The terminal box on a 230 V pump motor needs a lid that keeps water and fingers away from the terminals and a capacitor.

- The box mouth is 104 mm square. Four collars, 6.4 mm across and on 91 × 91 mm about its centre, stop the lid. Their tops are the datum plane, and each is cored for a 3.5 mm tapping screw.
- A foam gasket 3.5 mm wide runs round the outer edge, and widens to a 13 mm disc round each collar to seal off the screw hole. The lid squeezes it from 3 to 1.9 mm.
- The capacitor stands 1.6 mm above the datum plane and reaches 36 mm from the box's centre toward two adjoining sides.
- A fitter may put the lid on any of the four ways round.
- The plant room gets hosed, and the box must meet IP55. The lid must insulate and must not feed a flame.
- We need 20,000 a year.

The capacitor stands above the seating plane, so a flat lid would not close. I hollow the underside 3 mm deep, which leaves 1.4 mm over the capacitor. The hollow sits 5 mm off centre, but its nearest edge is still 37.5 mm from the centre, so it clears the capacitor's 36 mm whichever way the lid is turned.

Flame-retardant PC-ABS insulates, and 20,000 a year pays for a mould that forms everything in one shot. The raised middle is about 2 mm thick, and 1.4 mm at the folds. Its six ribs are hollow underneath, so they fold and stiffen the panel without thick spots that would sink.

The rim is 3 mm thick because the screw heads are let in, though a standard head still stands up to 0.5 mm proud. Each countersink is 1.65 mm deep and leaves 1.35 mm under the head, where a 2 mm rim would leave 0.35 mm. At its narrowest the rim is 4.5 mm wide, enough to cover the gasket's strip. The hollow stays at least 6.5 mm from the screw centres, so the rim covers the discs round the collars too. The outer sides taper 1° to leave the mould.

CAD program (CadQuery, mm):

```python
"""Box lid."""

import cadquery as cq

BOX_W = 104
WALL = 2
LID_SCREWS = 91
LID_H, CROWN_L, CROWN_W, CROWN_H, CROWN_SHIFT, RIBS, RIB_PITCH, RIB_H = 3, 88, 81, 2, 5, 6, 12.5, 1.5


def tapered(length, width, corner, z, height, x=0, taper=1):
    """A rounded block that stands on z, and narrows away from it."""
    outline = cq.Sketch().rect(length, width).vertices().fillet(corner)
    return cq.Workplane("XY", origin=(x, 0, z)).placeSketch(outline).extrude(height, taper=taper)


def lid_recess():
    outlines = (
        cq.Sketch()
        .rarray(1, RIB_PITCH, 1, RIBS)
        .rect(CROWN_L - 8, RIB_PITCH - 4)
        .reset()
        .vertices()
        .fillet(2)
    )
    grooves = (
        cq.Workplane("XY", origin=(CROWN_SHIFT, 0, 0))
        .placeSketch(outlines)
        .extrude(LID_H + CROWN_H + RIB_H - WALL, taper=10)
    )
    return tapered(
        CROWN_L - 3, CROWN_W - 3, 2, 0, LID_H + CROWN_H - WALL, x=CROWN_SHIFT, taper=10
    ).union(grooves)


ribs = (
    cq.Workplane("XY", origin=(CROWN_SHIFT, 0, 0))
    .rarray(1, RIB_PITCH, 1, RIBS)
    .rect(CROWN_L + 3, RIB_PITCH - 1.5)
    .extrude(LID_H + CROWN_H + RIB_H, taper=8)
    .edges("|Y and >Z")
    .fillet(6)
)

lid = (
    tapered(BOX_W, BOX_W, 5, 0, LID_H)
    .faces(">Z")
    .edges()
    .fillet(1.5)
    .union(ribs)
    .union(tapered(CROWN_L, CROWN_W, 4, LID_H, CROWN_H, x=CROWN_SHIFT, taper=45))
    .cut(lid_recess())
    .copyWorkplane(cq.Workplane("XY", origin=(0, 0, LID_H)))
    .rarray(LID_SCREWS, LID_SCREWS, 2, 2)
    .cskHole(3.9, 2 * 3.6, 90)
)

result = lid
```
